Lid with six cable sockets, for a sealed electronics box on a robot. Positions are from its middle.

- Box rim: 200 × 140 mm, corners rounded by 8 mm. Eight M4 threads lie at the corners and mid-sides of a 187 × 127 mm rectangle.
- A foam seal inside the screws pushes back with 1.5 N per mm along a 574 mm loop. The lid must still meet the rim metal to metal.
- Sockets: six, each with an M16 × 1.5 thread 8 mm long and a 19 mm hexagon. They sit at x = −46, 0 and 46 mm, y = ±28 mm, above the board's own connectors, so that no lead reaches the wrong one.
- Fitters tighten the cable plugs by hand.
- Surroundings: hosing and dust, IP65.
- Yearly need: 500.

Six sockets have to be held without nuts, as nobody can reach behind the lid once it is wired. The plate is therefore threaded itself. At 4 mm it gives each M16 × 1.5 socket 2.7 turns, enough for a part that is tightened once and carries only a plug.

The foam pushes with 574 × 1.5 = 860 N in all, or 108 N on each of the eight screws, which M4 holds easily. They pass through 4.5 mm holes.

Between neighbouring sockets in a row, 24 mm stay free from hexagon to hexagon, so fingers can turn a plug.

The lid is flat, with the rim's own outline, and the seal's recess is left to the box. It can be cut by laser from 6061-T6 sheet, and then only the six threads are machined. Powder coat protects it, with the contact face masked and the six threads plugged, as powder on their flanks would keep the sockets out.

CAD program (CadQuery, mm):

```python
"""Converter lid."""

import cadquery as cq

SIZE = (200, 140)
SCREWS = (187, 127)
LID = 4
SOCKETS = [(x, y) for y in (-28, 28) for x in (-46, 0, 46)]

CLEAR = {4: 4.5}
TAP = 16

LID_SCREWS = [(i * SCREWS[0] / 2, j * SCREWS[1] / 2) for i in (-1, 0, 1) for j in (-1, 0, 1) if (i, j) != (0, 0)]

result = (
    cq.Workplane("XY")
    .box(*SIZE, LID, centered=(True, True, False))
    .edges("|Z")
    .fillet(8)
    .faces(">Z")
    .workplane(origin=(0, 0, LID))
    .pushPoints(LID_SCREWS)
    .hole(CLEAR[4])
    .faces(">Z")
    .workplane(origin=(0, 0, LID))
    .pushPoints(SOCKETS)
    .hole(TAP)
)
```
